- Protects a robot's cable harness where it leaves each end of a thin tube through the forearm's roll joint.
- Tube: aluminium, 18.4 mm outside and 16.8 mm bore. Each end stands 11 mm clear of its neighbour. At one end that neighbour is a shaft that spins at up to 3,750 rpm, so nothing may touch it.
- At the other end the part lies in a rough cast hole 31 mm across.
- Harness: six leads and two air hoses, 2.5 to 5 mm each, packed to about 13.5 mm. It twists by up to 190° each way and turns aside soon after the tube.
- It must stay on by itself for the life of the arm. At the spinning shaft's end it goes on after the tube is in place.
- Dry, 10 to 40 °C.
- Two in each arm, 2,000 a year.

The tube's wall is only 0.8 mm, so its bare end would cut the leads. Acetal is slippery and kind to cable sleeves, and turns cleanly at 2,000 a year without a mould.

The part pushes over the tube's outside, so that it takes little from the bore. Its socket is 18.32 mm on an 18.4 mm tube, a press of 0.08 mm, and 10 mm deep. That leaves 1 mm to the spinning shaft.

The through bore is 16.2 mm, 0.3 mm a side less than the tube's. The tube's edge is thus hidden behind a shoulder, and a centred bundle still has about 1.3 mm all round.

The outer end opens in a bell mouth of R4, so a lead that turns aside lies on a curve and not on a corner. That mouth needs about 24 mm, which sets the outside at 26 mm. In the cast hole 2.5 mm remains on each side.

CAD program (OpenSCAD, mm):

```openscad
// J4 cable bush.

$fn = 96;

LEAD = 0.5;  // lead-in chamfers
OUTSIDE_LEAD = 0.4;

J4_TUBE_D = 18.4;  // outside
BUSH_BORE = 16.2;
BUSH_D = 26;
BUSH_SOCKET = 10;
BUSH_BELL = 4;  // the mouth's radius
BUSH_TIGHT = 0.08;

BUSH_END = BUSH_BELL + 1;
SOCKET_D = J4_TUBE_D - BUSH_TIGHT;

// Outside corners, with a chamfer at each end.
outside = [
    [BUSH_D / 2 - OUTSIDE_LEAD, -BUSH_SOCKET],
    [BUSH_D / 2, -BUSH_SOCKET + OUTSIDE_LEAD],
    [BUSH_D / 2, BUSH_END - OUTSIDE_LEAD],
    [BUSH_D / 2 - OUTSIDE_LEAD, BUSH_END]
];

// Rounded mouth, from the end face into the bore.
bell = [
    for (i = [0 : $fn / 4])
        let (a = 90 + i * 360 / $fn)
        [BUSH_BORE / 2 + BUSH_BELL + BUSH_BELL * cos(a),
         BUSH_END - BUSH_BELL + BUSH_BELL * sin(a)]
];

// Bore and tube socket, down to the lead-in.
inside = [
    [BUSH_BORE / 2, 0],
    [SOCKET_D / 2, 0],
    [SOCKET_D / 2, -BUSH_SOCKET + LEAD],
    [SOCKET_D / 2 + LEAD, -BUSH_SOCKET]
];

module cable_bush() {
    rotate_extrude()
        polygon(concat(outside, bell, inside));
}

cable_bush();
```
